This plate carries the 16 tip fittings of a hand-held pipette and closes its air channels. Datum: y forward from the rearmost fitting, z up from the fittings' ends (mm).

- Fittings, pitch 4.5, dropped in from above: Ø3.3 at z 14, growing to Ø3.57 at z 28.6, then a brim Ø4 × 1.
- Gasket, 22.2 × 95 × 1.5, y −19 to 76, lying at z 29.5. The cylinder block above has 0.5 beads that must sink 0.35 into it, pushing back with an estimated 700 N.
- Block: 29.6 wide, y −20.5 to 77.5, with screw holes at x ±12.4, y −15, 1, 19, 37, 54, 71; heads Ø4.2 below.
- Stripper: a channel 6.8 wide, stopping upwards at z 14. Its Ø2.5 rods slide at y −6 and 73.5, and stand in Ø5 bosses of the stripper that rise to z 16.8; its Ø2.53 pushers pass at x ±4.55, y 33.75.

Tip loading: 40 N upwards. Ethanol vapour. 3,000 a year.

The gasket's push decides the section. About 700 N acts between screw rows 24.8 mm apart, so the 2.5 mm floor has a 1.5 mm belly under it. At 4 mm it is (4 / 2.5)³ = 4.1 times as stiff. The belly stops at 9.9 mm from the middle, clear of the screw heads.

A rim stands 1.65 mm above the gasket's seat and meets the block. The squeeze is then 1.5 + 0.5 − 1.65 = 0.35 mm, however hard the screws are tightened.

With a keel 5.8 mm wide below it, the plate holds each fitting over 14.6 mm, with 0.03 mm of play a side. The sockets' taper is also the draft for their core pins. The keel's lower face stops the stripper.

Glass-filled polypropylene is stiff and bears ethanol. Moulding forms all 16 sockets at once. The two rod guides, Ø2.6 and 12.3 mm long, are drilled afterwards to keep them parallel.

The model, in CadQuery:

```python
"""Manifold. The lower plate: its rim limits the gasket's squeeze, its belly keeps it flat."""

from math import copysign

import cadquery as cq

DRAFT = 0.6  # degrees, on ribs, bosses and pockets
PLAY = 0.2
CLEAR_D = 2.5
CHANNELS, PITCH = 16, 4.5
FITTINGS = [(0, i * PITCH) for i in range(CHANNELS)]
ROW_MID = (CHANNELS - 1) * PITCH / 2
KEEL_Z, KEEL_W, SPIGOT_D, SPIGOT_PLAY, BRIM_D, BRIM, BRIM_PROUD = 14, 5.8, (3.3, 3.57), 0.06, 4, 1, 0.1
PLATE_HALF, PLATE_Y, PLATE_T, MANIFOLD_Z = 14.8, (-20.5, 77.5), 2.5, 27
BELLY_HALF = 9.9
BELLY = 1.5
GASKET_T = 1.5
GASKET_HALF = 11.1
GASKET_SQUEEZE = 0.35
BEAD_H = 0.5
GASKET_GAP = GASKET_T - GASKET_SQUEEZE + BEAD_H
SEAT_Z = MANIFOLD_Z + PLATE_T
BLOCK_Z = SEAT_Z + GASKET_GAP
MANIFOLD_SCREWS = [(side * 12.4, y) for side in (1, -1) for y in (-15, 1, 19, 37, 54, 71)]
RAIL_Z = (10.5, 19)
RODS = [(0, -6), (0, 2 * ROW_MID + 6)]
ROD_GUIDE_D = 2.6
ROD_BOSS_D = 5
ROD_TIP = 6.3
ROD_Z = RAIL_Z[0] + ROD_TIP
PUSHERS = [(4.55, ROW_MID), (-4.55, ROW_MID)]
PUSHER_HOLE_D = 2.7


def level(z, x=0, y=0):
    """A horizontal workplane at height z."""
    return cq.Workplane("XY", origin=(x, y, z))


def posts(points, z, d, length, draft=DRAFT):
    """Round posts or holes that narrow along their way (down, with a negative length)."""
    return level(z).pushPoints(points).circle(d / 2).extrude(length, taper=draft)


def spigot(play=0.0):
    """The (radius, z) corners of a fitting from the keel up to its brim; with play, those of its socket."""
    low, high, brim = ((d + play) / 2 for d in (*SPIGOT_D, BRIM_D))
    top = SEAT_Z + BRIM_PROUD
    return [(low, KEEL_Z), (high, top - BRIM), (brim, top - BRIM), (brim + play / 4, top)]


def manifold_outline(z, half=PLATE_HALF, short=0.0, corner=3):
    width, length = 2 * half, PLATE_Y[1] - PLATE_Y[0] - 2 * short
    return (
        level(z, y=sum(PLATE_Y) / 2)
        .rect(width - 2 * corner, length - 2 * corner)
        .offset2D(corner)
    )


# plate and belly
plate = manifold_outline(BLOCK_Z).extrude(MANIFOLD_Z - BLOCK_Z, taper=DRAFT)
plate = plate.union(manifold_outline(MANIFOLD_Z, BELLY_HALF, 1).extrude(-BELLY, taper=DRAFT))

# gasket seat, with room for the screws
plate = plate.cut(manifold_outline(SEAT_Z, GASKET_HALF + 0.1, 1.4, 1).extrude(GASKET_GAP))
plate = plate.cut(
    level(SEAT_Z)
    .pushPoints([(x - copysign(1, x), y) for x, y in MANIFOLD_SCREWS])
    .slot2D(2 + CLEAR_D, CLEAR_D)
    .extrude(GASKET_GAP)
)

# keel, rod bosses and the rib between them
plate = plate.union(
    level(KEEL_Z, y=ROW_MID)
    .slot2D(2 * ROW_MID + KEEL_W, KEEL_W, 90)
    .extrude(MANIFOLD_Z - KEEL_Z, taper=-DRAFT)
)
plate = plate.union(posts(RODS, MANIFOLD_Z, ROD_BOSS_D + PLAY, -(MANIFOLD_Z - ROD_Z - 0.4)))
plate = plate.union(
    level(MANIFOLD_Z, y=ROW_MID)
    .rect(2, RODS[1][1] - RODS[0][1])
    .extrude(ROD_Z + 1 - MANIFOLD_Z, taper=DRAFT)
)

# sockets for the fittings
socket = (
    cq.Workplane("XZ")
    .polyline([(0, KEEL_Z), *spigot(SPIGOT_PLAY), (0, SEAT_Z + BRIM_PROUD)])
    .close()
    .revolve(360, (0, 0), (0, 1))
)
plate = plate.cut(
    cq.Workplane("XY").pushPoints(FITTINGS).eachpoint(lambda loc: socket.val().moved(loc))
)

# holes for rods, pushers and screws
plate = plate.cut(posts(RODS, ROD_Z, ROD_GUIDE_D, BLOCK_Z - ROD_Z, draft=0))
plate = plate.cut(posts(PUSHERS, MANIFOLD_Z - BELLY, PUSHER_HOLE_D + 0.1, BELLY + PLATE_T))
plate = plate.cut(posts(MANIFOLD_SCREWS, MANIFOLD_Z, CLEAR_D - 0.1, PLATE_T))

result = plate
```
